The lid of a wooden table case swings on two hinges at the rear. This wall joins them to the rest of the lid. Datum: the middle of the line where the plane of the base's rim cuts the outer rear face; mm.

- Base rim: falls 30 degrees inwards from the datum. The lid must not touch it here, since it rests at the front.
- Hinges: screws 2.5 x 10 through 2 mm leaves, at x ±37 and ±63, 13 up. Lifting the case by its lid puts 30 N on these four.
- Lid top: rests on the walls 51.1 up; a step on its underside reaches to 12.1 inside the outer face.
- Lid sides: 9 thick, flush with the case's sides, ending 4.5 inside the outer face.
- Case 180 wide, upright corners rounded to 4, cherry outside.
- Quantity: 10,000 a year.

Each hinge screw enters the wood by 8 mm and carries 30 / 4 = 7.5 N in a straight lift, more when the lid is pried. In a 9 mm board the 9 mm pilots would reach the inner face, so I use 12 mm veneered MDF. It also fills the space up to the lid top's step.

The lower edge is bevelled at 30 degrees like the base's rim and held 0.4 mm above it, so the lid can settle on its front edge. The outer face is 50.7 mm high, and the inner face runs 6.9 mm further down.

Rebates at both ends, 9 mm wide and 7.5 mm deep, take the lid's sides and leave a 4.5 mm lip over their ends. The 4 mm corner round fits within that lip. The panel is routed, and the four 1.8 mm pilots are drilled from outside.

The part in CadQuery (millimetres):

```python
"""Lid back. The outer face lies on z = 0, with y up; y = 0 is that face's lower edge, 0.4 above the datum on the base's rim."""

from math import radians, tan
import cadquery as cq

SIZE, HEIGHT, ROUND = 180, 213, 4
WALL = 9
BACK = 12  # takes the hinge screws
LIP = 4.5  # what a rebate leaves standing
SLOPE, SEAM_FRONT = 30, 53.5  # the lid parts from the base on this slope
SEAM_GAP = 0.4
HALF, INNER, RISE = SIZE / 2, SIZE / 2 - WALL, tan(radians(SLOPE))
SEAM_BACK = SEAM_FRONT + SIZE * RISE
EAVES = HEIGHT - LIP
HINGE_X = 50
HINGE_HOLES = [(-13, 13), (13, 13)]
HINGE_PILOT = 1.8
HINGE_PILOT_DEPTH = 9


def pilot(d, depth):
    """A drilled hole with its point, from z = 0 down."""
    point = d / 2 / tan(radians(59))
    return (
        cq.Workplane("XZ")
        .polyline([(0, 0), (d / 2, 0), (d / 2, point - depth), (0, -depth)])
        .close()
        .revolve(360, (0, 0), (0, 1))
    )


def end_wall(thick, high):
    """The back, y = 0 on the outer face's lower edge: round edges, rebates for the sides, and the seam's bevel."""
    wall = (
        cq.Workplane("YZ")
        .polyline([(0, 0), (high, 0), (high, -thick), (-thick * RISE, -thick)])
        .close()
        .extrude(HALF, both=True)
        .faces(">Z")
        .edges("|Y")
        .fillet(ROUND)
    )
    rebates = (
        cq.Workplane("XY", origin=(0, 0, -thick))
        .pushPoints([(side * (INNER + HALF) / 2, 0) for side in (-1, 1)])
        .rect(WALL, 2 * (high + thick))
        .extrude(thick - LIP)
    )
    return wall.cut(rebates)


def hinge_pilots(way, seam=0):
    return [(side * HINGE_X + x, way * y - seam) for side in (-1, 1) for x, y in HINGE_HOLES]


drill = pilot(HINGE_PILOT, HINGE_PILOT_DEPTH).val()
pilots = (
    cq.Workplane("XY")
    .pushPoints(hinge_pilots(1, SEAM_GAP))
    .eachpoint(lambda loc: drill.moved(loc))
)

result = end_wall(BACK, EAVES - SEAM_BACK - SEAM_GAP).cut(pilots)
```
